This open tub holds 15 kg of supermarket groceries, drains spills, stands within 520 × 400 × 450 mm high and nests with others at a pitch of 83 mm or less; 100,000 are needed a year. With heights from the floor and y rearward from the centre, two 34 mm wheels turn at y 83, height 17, on axles with 5 mm shanks, and a 20 mm thick carry handle lifts 170 N on 10 mm pins, each with a bit reaching 7 mm from its axis, at y 0, height 394, and folds forward. Two pull-handle sleeves, 21 × 12 mm with a groove 5.3 mm wide and 3 mm deep in each edge, slide 245 mm on lines 81 mm either side of centre, leaning back 9.5° from y 87.6 at the floor; they press on the rim with 60 N each, and a slider in the foot of each, with wings and sprung latches, needs a stop and a catch. The bow that slides in them stows with its 16 mm grip at y 154, height 395.5, and fingers must reach under it.

So many interfaces in one load path call for one piece, injection moulded in polypropylene with 2.5 mm walls. The walls taper 8.5°, and gussets under the rim stop the nest at 76 mm, which leaves 8.7 mm between walls.

Each sleeve runs in a slot in the rear wall on rails 5 mm thick. The wall folds inward beside it for stiffness, and the rim behind takes the 60 N. Blocks beside the slots stop the sleeves, and the latches click over them. The rear of the rim is notched for the bow and scooped down to height 369, which leaves 18.5 mm under the grip for the fingers.

The front half of the rim is stepped down 20 mm, so the folded carry handle lies flush. Its pins turn in 10.3 mm holes in lugs about 4.3 mm thick; a keyhole lets each bit through at 55° of swing only.

Axle housings 27 mm long spread the wheel load, closed arches keep goods off the wheels, and two feet support the front. Slots in walls and floor save mass and drain spills.

The part in build123d (millimetres):

```python
"""Body."""

from functools import cache
from itertools import pairwise, product as product_of
from math import atan2, cos, degrees, radians, sin, tan
from build123d import *

WALL, TAPER, DRAFT = 2.5, 8.5, 0.5
FLOOR_Z, SKIRT_Z, STEP_Z, RIM_Z = 22, 364, 384, 404
TUB_PLAN, BILGE_R = (146, 93, 15, 6, 18), 15
RIM_PLAN, SKIRT_DRAFT, RIM_EDGE_R = (187, 166, 45, 11, 55), 2, 3
STEP_END_Y = 12
SCOOP_W, SCOOP_Z, SCOOP_ANGLE, SCOOP_R = 96, 369, 60, 12  # leaves 18.5 mm for the fingers under the stowed grip
NEST_PITCH = 76  # leaves 8.7 between the walls of nested baskets, which nothing on a wall exceeds
SLOT_W, SLOT_PITCH = 11, 17
SHORT_ROW, LONG_ROWS, TOP_ROW = (65, 25), ((114, 54), (193, 54)), (272, 58)  # lower edge, height
GUSSET_X, END_GUSSET_AT, END_GUSSET_ANGLE, GUSSET_T = 149, (203, 114), 28, 3
GUSSET_Z = RIM_Z - NEST_PITCH  # the gussets are the nest stops
BRACES = ((114, 157, -64), (132, 155, 60), (163, 148, -72), (180, 141, 35))  # x, y and angle
RIB_PLAN, RIB_Z, RIB_T = (133, 79, 12, 5, 16), 15, 2
FOOT_X, FOOT_Y, FOOT_R, FOOT_T = 101, 42, 10, 3.5
DIRT_HOLE_Y, DIRT_HOLE_Z, DIRT_HOLE = -57, 30, (38, 9)
FLOOR_SLOT, FLOOR_PITCH, FLOOR_REACH = (26, 7), (40, 19), 124
WHEEL_D = 34
WHEEL_Y = 83
ARCH_R = 19.5
HOUSING_X, HOUSING_L, HOUSING_D = 125, 27, 10
AXLE_D = 6
SHANK_D = 5
SHOULDER = 1
AXLE_TIP = 3
CLIP_D = 9
SEAT_D = SHANK_D - 0.08
AXLE_Z = WHEEL_D / 2
SHANK_L = HOUSING_L + AXLE_TIP
CARRY_PLAN = (179, 146, 38, 4, 50)
CARRY_H = RIM_Z - STEP_Z
PIVOT_D, PIVOT_HOLE = 10, 10.3
BIT_W = 3.5
BIT_R = 7
BIT_ANGLE = 55
LUG_T, LUG_GAP, LUG_FRONT = 4.5, 0.5, 26
GATE_Y, DIMPLE_D, DIMPLE_H = -161, 10, 1  # the carry handle's gate, on its bar's neutral axis, and the dimple under it in the rim
PIVOT_Z = STEP_Z + CARRY_H / 2
CARRY_X = CARRY_PLAN[0] + CARRY_PLAN[2]
LUG_X = CARRY_X - LUG_GAP - LUG_T
RAIL_X, RAIL_Y, LEAN = 81, 87.6, 9.5
TUBE_W = 21
TUBE_D = 12
LOWER_STROKE = 245
WAIST = 15
GROOVE_W = 5.3
RAIL_FOOT, RAIL_T, RAIL_SLOT, SIDE_DRAFT = 26, GROOVE_W - 0.3, WAIST + 0.4, 4
FOLD_Y, FOLD_W, FOLD_D, FOLD_T, FOLD_TURN, FLANK, LAND_W = 94, 72, 7, 3.2, 2.5, 60, 48
GUARD_X, GUARD_T = 21, 2.6
SLIDER_H = 3
LATCH_X = 15.2
LATCH_L = 23
RAMP_TOP = 85
TUBE_FOOT = RAIL_FOOT + SLIDER_H + LOWER_STROKE
GUIDE_W, GUIDE_GAP = TUBE_W + 0.8, 0.2  # the opening in the rim
GUIDE_Y = RAIL_Y + STEP_Z * tan(radians(LEAN)) + TUBE_D / 2 + 0.6
SIDES = (-1, 1)
UP = (Align.CENTER, Align.CENTER, Align.MIN)
BASE = (Align.CENTER, Align.MIN)


def slope(angle):
    return tan(radians(angle))


def rail(side, height=0):
    """A place on the axis of the left (-1) or right (1) sleeve, or midway between them (0)."""
    return Location((side * RAIL_X, RAIL_Y, 0), (-LEAN, 0, 0)) * Pos(0, 0, height)


def plan(size, grow=0):
    """A rectangle with bowed sides and round corners, grown evenly all round."""
    x, y, end_bow, side_bow, radius = size
    with BuildSketch() as outline:
        with BuildLine():
            SagittaArc((x, y), (x, -y), end_bow)
            SagittaArc((x, -y), (-x, -y), side_bow)
            SagittaArc((-x, -y), (-x, y), end_bow)
            SagittaArc((-x, y), (x, y), side_bow)
        make_face()
        fillet(outline.vertices(), radius)
    with BuildSketch() as grown:
        with BuildLine():
            for arc in outline.edges():
                ThreePointArc(*[arc @ t + (arc @ t - arc.arc_center).normalized() * grow for t in (0, 0.5, 1)])
        make_face()
    return grown.sketch


def drafted(sketch, height, angle):
    """The sketch extruded along its normal (against it if height is negative), narrowing by the angle."""
    solids = []
    for face in sketch.faces():
        base = Plane(face) if height > 0 else -Plane(face)
        prism = Solid.extrude(face, base.z_dir * abs(height))
        solids.append(prism.draft([f for f in prism.faces() if abs(f.normal_at().dot(base.z_dir)) < 0.5], base, angle))
    return Part(solids)


def stack(size, *levels):
    """A solid through one plan at several (height, growth) levels."""
    with BuildPart() as solid:
        for (z0, grow0), (z1, grow1) in pairwise(levels):
            add(drafted(Pos(0, 0, z0) * plan(size, grow0), z1 - z0, degrees(atan2(grow0 - grow1, z1 - z0))))
    return solid.part


@cache
def tub(inset, top):
    """The basket as a full solid. Its rear wall folds inward beside each sleeve, which stiffens the rails
    and keeps the goods off them."""
    bottom, deepen, reach = FLOOR_Z + inset, inset * FOLD_T / WALL, 2 * FOLD_D
    widen = 2 * deepen / sin(radians(FLANK))
    levels = [(z, (z - FLOOR_Z) * slope(TAPER) - inset / cos(radians(TAPER))) for z in (bottom, top)]
    with BuildPart() as solid:
        add(stack(TUB_PLAN, *levels))
        fillet(solid.edges().group_by(Axis.Z)[0], BILGE_R - inset)
        with BuildSketch(*[Plane(Location((side * RAIL_X, FOLD_Y, 0), (-TAPER, 0, -side * FOLD_TURN))) for side in SIDES]):
            with Locations((0, FOLD_D)):
                Trapezoid(FOLD_W + 2 * reach / slope(FLANK) + widen, reach + deepen, FLANK, rotation=180, align=BASE)
        extrude(amount=2 * RIM_Z, mode=Mode.SUBTRACT)
        with BuildSketch(*[Plane(rail(side)) for side in SIDES]):
            with Locations((0, FOLD_T - RAIL_T / 2 - reach)):
                Trapezoid(LAND_W + 2 * reach / slope(FLANK) - widen, reach - deepen, FLANK, align=BASE)
        extrude(amount=2 * RIM_Z)
        with Locations((0, 0, bottom)):
            Box(600, 600, top - bottom, align=UP, mode=Mode.INTERSECT)
    return solid.part


@cache
def rim(inset):
    """The rim as a full slab, stepped down for the carry handle and notched for the bow."""
    top = RIM_Z - inset
    with BuildPart() as slab:
        add(stack(RIM_PLAN, (SKIRT_Z, -inset), (top, -inset - (top - SKIRT_Z) * slope(SKIRT_DRAFT))))
        if not inset:
            fillet(slab.edges().group_by(Axis.Z)[-1], RIM_EDGE_R)
        with BuildSketch(Plane.XY.offset(STEP_Z - inset), mode=Mode.PRIVATE) as step:
            with Locations((0, STEP_END_Y + inset)):
                Rectangle(600, 300, align=(Align.CENTER, Align.MAX))
        add(drafted(step.sketch, RIM_Z - SKIRT_Z, -1), mode=Mode.SUBTRACT)
        with BuildSketch(Plane.XY.offset(STEP_Z - inset)):  # clears the gate scar of the folded handle
            with Locations((0, GATE_Y)):
                Circle((DIMPLE_D + inset) / 2)
        extrude(amount=-DIMPLE_H, taper=45, mode=Mode.SUBTRACT)
        with BuildSketch(Plane.XY.offset(STEP_Z - inset), mode=Mode.PRIVATE) as notch:
            Rectangle(2 * (RAIL_X + inset + 1) + GUIDE_W, 250, align=BASE)
        backing = Plane(rail(0) * Pos(0, TUBE_D / 2 + GUIDE_GAP + inset) * Rot(90, 0, 0))  # the sleeves lean on this face
        add(drafted(notch.sketch, RIM_Z - SKIRT_Z, -1).split(backing), mode=Mode.SUBTRACT)
        with BuildSketch(Plane.XZ) as scoop:
            with Locations((0, SCOOP_Z)):
                Trapezoid(SCOOP_W + 120 / slope(SCOOP_ANGLE), 60, SCOOP_ANGLE, rotation=180, align=(Align.CENTER, Align.MAX))
            fillet(scoop.vertices(), SCOOP_R)
            offset(amount=inset)
        extrude(amount=-250, mode=Mode.SUBTRACT)
    return slab.part


def gussets():
    """Webs under the rim. Those at the corners stand on the basket below, whichever way it faces; three more box each sleeve in."""
    with BuildPart() as webs:
        with BuildSketch(Plane.XY.offset(RIM_Z), mode=Mode.PRIVATE) as roots:
            for u, v in product_of(SIDES, SIDES):
                with Locations((u * END_GUSSET_AT[0], v * END_GUSSET_AT[1])):
                    Rectangle(60, GUSSET_T, rotation=u * v * END_GUSSET_ANGLE)
                with Locations((u * GUSSET_X, v * 150), (u * RAIL_X + v * GUARD_X, 150)):
                    Rectangle(GUSSET_T, 66)
            with Locations(*[(side * RAIL_X, GUIDE_Y) for side in SIDES]):
                Rectangle(2 * GUARD_X, GUSSET_T, align=BASE)
        add(drafted(roots.sketch, GUSSET_Z - RIM_Z, DRAFT))
        for side, (x, y, angle) in product_of(SIDES, BRACES):  # a zigzag inside the rear rim keeps the pull handle from twisting it
            with BuildSketch(Plane.XY.offset(RIM_Z), mode=Mode.PRIVATE) as brace:
                with Locations((side * x, y)):
                    Rectangle(42, RIB_T, rotation=side * angle)
            add(drafted(brace.sketch, SKIRT_Z + 1 - RIM_Z, DRAFT))
        under = stack(RIM_PLAN, (GUSSET_Z, -12), (GUSSET_Z + 6, -8), (SKIRT_Z, -WALL))
        add(rim(WALL) + under, mode=Mode.INTERSECT)
    return webs.part


def underframe():
    """The rib round the floor, which deepens into two feet."""
    lean, end = FLOOR_Z * slope(1), WHEEL_Y - ARCH_R + 3
    with BuildSketch(Plane.YZ) as side_view:
        with BuildLine():
            FilletPolyline((-100, 0), (-FOOT_Y - 16, 0), (-FOOT_Y, RIB_Z), (end, RIB_Z), radius=FOOT_R)
            Polyline((end, RIB_Z), (end, FLOOR_Z + 1), (-100, FLOOR_Z + 1), (-100, 0))
        make_face()
    with BuildSketch(Plane.XZ) as arch:
        with BuildLine():
            FilletPolyline((0, RIB_Z), (FOOT_X, RIB_Z), (FOOT_X + 12, 0), (FOOT_X + 22, 0), radius=FOOT_R)
            Polyline((FOOT_X + 22, 0), (FOOT_X + 22, -1), (0, -1), (0, RIB_Z))
        make_face()
        mirror(about=Plane.YZ)
    with BuildPart() as frame:
        add(stack(RIB_PLAN, (0, -lean), (FLOOR_Z, 0)))
        add(stack(RIB_PLAN, (0, lean - FOOT_T), (FLOOR_Z, -FOOT_T)), mode=Mode.SUBTRACT)
        extrude(side_view.sketch, amount=200, both=True, mode=Mode.INTERSECT)
        extrude(arch.sketch, amount=100, both=True, mode=Mode.SUBTRACT)
        with BuildPart():  # floor ribs
            with BuildSketch(Plane.XY.offset(FLOOR_Z + 2), mode=Mode.PRIVATE) as ribs:
                with Locations((0, WHEEL_Y - CLIP_D)):
                    Rectangle(2 * HOUSING_X, RIB_T)
                    with GridLocations(FLOOR_PITCH[0], 0, 6, 1):
                        Rectangle(RIB_T, 190, align=(Align.CENTER, Align.MAX))
            add(drafted(ribs.sketch, RIB_Z - FLOOR_Z - 1, 1))
            rear_half = Pos(0, WHEEL_Y) * Box(2 * HOUSING_X, WHEEL_Y, SKIRT_Z, mode=Mode.PRIVATE)
            add(stack(RIB_PLAN, (0, -FOOT_T / 2), (STEP_Z, 0)) + rear_half, mode=Mode.INTERSECT)
    return frame.part


def housing():
    """The right axle housing, and the closed arch that keeps the goods off its wheel."""
    with BuildPart() as boss:
        with BuildSketch(Plane.YZ.offset(HOUSING_X)):
            with Locations((WHEEL_Y, AXLE_Z)):
                Circle(HOUSING_D / 2)
                Trapezoid(HOUSING_D + 1, FLOOR_Z + BILGE_R - AXLE_Z, 88.5, rotation=180, align=(Align.CENTER, Align.MAX))
        extrude(amount=-HOUSING_L)
        add(tub(WALL / 2, STEP_Z), mode=Mode.SUBTRACT)
        with BuildPart():
            with Locations(Plane((HOUSING_X - WALL, WHEEL_Y, AXLE_Z), z_dir=(1, 0, 0)).rotated((0, -1, 0))):
                Cone(ARCH_R + WALL, ARCH_R + WALL + 0.5, 40, align=UP)
            add(tub(WALL / 2, STEP_Z), mode=Mode.INTERSECT)
    return boss.part


def housing_cores():
    """Pockets that core the axle housings out from above."""
    with BuildPart() as cores:
        with BuildSketch(Plane.XY.offset(AXLE_Z + HOUSING_D / 2)):
            with GridLocations(2 * (HOUSING_X - 1) - HOUSING_L, 0, 2, 1):
                with Locations((0, WHEEL_Y - 1)):
                    Rectangle(HOUSING_L - 7, SHANK_D)
        extrude(amount=BILGE_R, taper=-1)
    return cores.part


def wheel_room():
    """The hollow of the right wheel's arch, and its axle's seat, which runs through the housing."""
    with BuildPart() as cut:
        with Locations(Plane((HOUSING_X, WHEEL_Y, AXLE_Z), z_dir=(1, 0, 0))):
            Cone(ARCH_R, ARCH_R + 1, 40, align=UP)
            Cone(SEAT_D / 2, AXLE_D / 2, SHOULDER, align=(Align.CENTER, Align.CENTER, Align.MAX))
            Cylinder(SEAT_D / 2, 2 * SHANK_L)
    return cut.part


def rails():
    """On each land: a pair of rails for the sleeve's grooves, and on each side a guard rib and a track that ends in a block.
    The slider's latches climb the tracks' ramps, drag along them and click over the blocks, under which its wings stop."""
    land, proud, inner, rib = FOLD_T - RAIL_T / 2 - 0.5, TUBE_D / 2, GUIDE_W / 2, LATCH_X - RIB_T
    top = TUBE_FOOT + LATCH_L
    with BuildPart() as one:
        with BuildSketch(Plane.XZ.offset(-land), mode=Mode.PRIVATE) as block:
            Polygon((rib, TUBE_FOOT - 5), (LATCH_X, TUBE_FOOT - 5), (LATCH_X, top), (rib, top), align=None)
        add(drafted(block.sketch, land - proud, DRAFT))
        split(bisect_by=Plane(Location((0, proud, TUBE_FOOT), (LEAN + DRAFT, 0, 0))))
        with BuildSketch(Plane.XZ.offset(-land), mode=Mode.PRIVATE) as track:
            Polygon((inner, RAIL_FOOT), (LATCH_X, RAMP_TOP), (LATCH_X, top), (rib, top), (rib, RAMP_TOP - 5), (inner, RAMP_TOP - 5),
                    align=None)
        add(drafted(track.sketch, land - RAIL_T / 2, DRAFT))
        mirror(about=Plane.YZ)
        with BuildSketch():
            with Locations((0, land)):
                Trapezoid(GUIDE_W + 1, RAIL_T / 2 - land, 90 - SIDE_DRAFT, align=BASE)
                with GridLocations(2 * GUARD_X, 0, 2, 1):
                    Trapezoid(GUARD_T, proud - land, 90 - SIDE_DRAFT, align=BASE)
        extrude(amount=RIM_Z)
    with BuildPart() as both:
        with Locations(*map(rail, SIDES)):
            add(one.part)
        with Locations((0, 0, FLOOR_Z)):
            Box(600, 600, STEP_Z - FLOOR_Z, align=UP, mode=Mode.INTERSECT)
    return both.part


def slots(long_columns, short_columns, top_columns):
    """The four rows of slots in one wall; columns count from its middle, to both sides. Except at the rear, the top row leaves a panel for a label."""
    def row(columns, z):
        return Locations(*[(column * SLOT_PITCH, z) for column in sorted({side * c for c in columns for side in SIDES})])

    with BuildSketch() as pattern:
        with row(top_columns, TOP_ROW[0]):
            Rectangle(SLOT_W, TOP_ROW[1], align=BASE)
        fillet(pattern.vertices().group_by(Axis.Y)[-1], 4.5)
        for z, height in LONG_ROWS:
            with row(long_columns, z):
                Rectangle(SLOT_W, height, align=BASE)
        with row(short_columns, SHORT_ROW[0]):
            Rectangle(SLOT_W, SHORT_ROW[1], align=BASE)
    return pattern.sketch


def vents():
    front = slots(range(8), (1, 3, 5, 7), (5, 6, 7))
    rear = slots((0.5, 1.5), (1,), (0.5, 1.5))
    end = slots(range(5), (1, 3), (3, 4))
    with BuildPart() as bars:
        for pattern, turn, reach in ((front, 0, 148), (end, 90, 208), (rear, 180, 148), (end, 270, 208)):
            add(drafted(Rot(0, 0, turn) * (Plane.XZ.offset(reach) * pattern), -55, DRAFT))
        with BuildSketch(Plane.XY.offset(FLOOR_Z)) as floor:
            grid = GridLocations(*FLOOR_PITCH, 7, 7).local_locations
            with Locations(*[at for at in grid if at.position.length < FLOOR_REACH]):
                Rectangle(*FLOOR_SLOT)
            chamfer(floor.vertices(), 2)
        extrude(amount=WALL)
    return bars.part


def keyholes():
    """The carry handle's pivot holes."""
    with BuildPart() as holes:
        with BuildSketch(Plane.YZ):
            with Locations((0, PIVOT_Z)):
                Circle(PIVOT_HOLE / 2)
                RectangleRounded(BIT_R + 0.5, BIT_W + 0.6, 1, rotation=-BIT_ANGLE, align=(Align.MIN, Align.CENTER))
        extrude(amount=CARRY_X + 1, both=True)
    return holes.part


@cache
def make_body():
    with BuildPart() as body:
        add(rim(0))
        add(rim(WALL), mode=Mode.SUBTRACT)
        add([gussets(), tub(0, SKIRT_Z), tub(0, RIM_Z - 1) & rim(0)])
        add(tub(WALL, RIM_Z + 1), mode=Mode.SUBTRACT)

        # feet, dirt holes and wheel seats
        add([underframe(), housing(), housing().mirror(Plane.YZ)])
        with BuildSketch(Plane.YZ.offset(TUB_PLAN[0] + TUB_PLAN[2]), mode=Mode.PRIVATE) as oval:
            with Locations((DIRT_HOLE_Y, DIRT_HOLE_Z)):
                SlotOverall(*DIRT_HOLE)
        dirt_hole = drafted(oval.sketch, -25, DRAFT)
        add([dirt_hole, dirt_hole.mirror(Plane.YZ)], mode=Mode.SUBTRACT)
        add([housing_cores(), wheel_room(), wheel_room().mirror(Plane.YZ)], mode=Mode.SUBTRACT)

        # an opening in the rim and a slot down the wall for each sleeve, with a lead-in on the rails
        with Locations(*[(side * RAIL_X, GUIDE_Y, STEP_Z - WALL) for side in SIDES]):
            Box(GUIDE_W, TUBE_D / 2, WALL, align=(Align.CENTER, Align.MAX, Align.MIN), mode=Mode.SUBTRACT)
        add(rails())
        with BuildSketch(*[Plane(rail(side, RAIL_FOOT)) for side in SIDES]):
            Trapezoid(RAIL_SLOT + (RAIL_T + 1) * slope(SIDE_DRAFT) * 2, RAIL_T + 1, 90 - SIDE_DRAFT, rotation=180)
        extrude(amount=RIM_Z, mode=Mode.SUBTRACT)
        with Locations(*[rail(side, STEP_Z / cos(radians(LEAN))) * Pos(0, -RAIL_T / 2) for side in SIDES]):
            Box(GUIDE_W, 2, 6, rotation=(-25, 0, 0), mode=Mode.SUBTRACT)

        # lugs for the carry handle, which rise from the end walls and join the raised rim
        with BuildPart():
            root, rear = STEP_Z - 6, STEP_END_Y + 2
            with BuildSketch(Plane.YZ) as lug:
                Polygon((rear + 0.4, root), (rear, RIM_Z), (-PIVOT_D - 3, RIM_Z), (-LUG_FRONT, root), align=None)
                fillet(lug.vertices().group_by(Axis.Y)[-1].sort_by(Axis.X)[0], 10)
            extrude(amount=CARRY_X, both=True)
            add(stack(CARRY_PLAN, (root, 0.1 - LUG_GAP), (RIM_Z, -0.15 - LUG_GAP)), mode=Mode.INTERSECT)
            with BuildSketch(Plane.XY.offset(root)):
                Rectangle(2 * LUG_X, 4 * LUG_FRONT)
            extrude(amount=2 * CARRY_H, taper=-DRAFT, mode=Mode.SUBTRACT)
        add(keyholes(), mode=Mode.SUBTRACT)
        add(vents(), mode=Mode.SUBTRACT)
    return body.part


result = make_body()
```
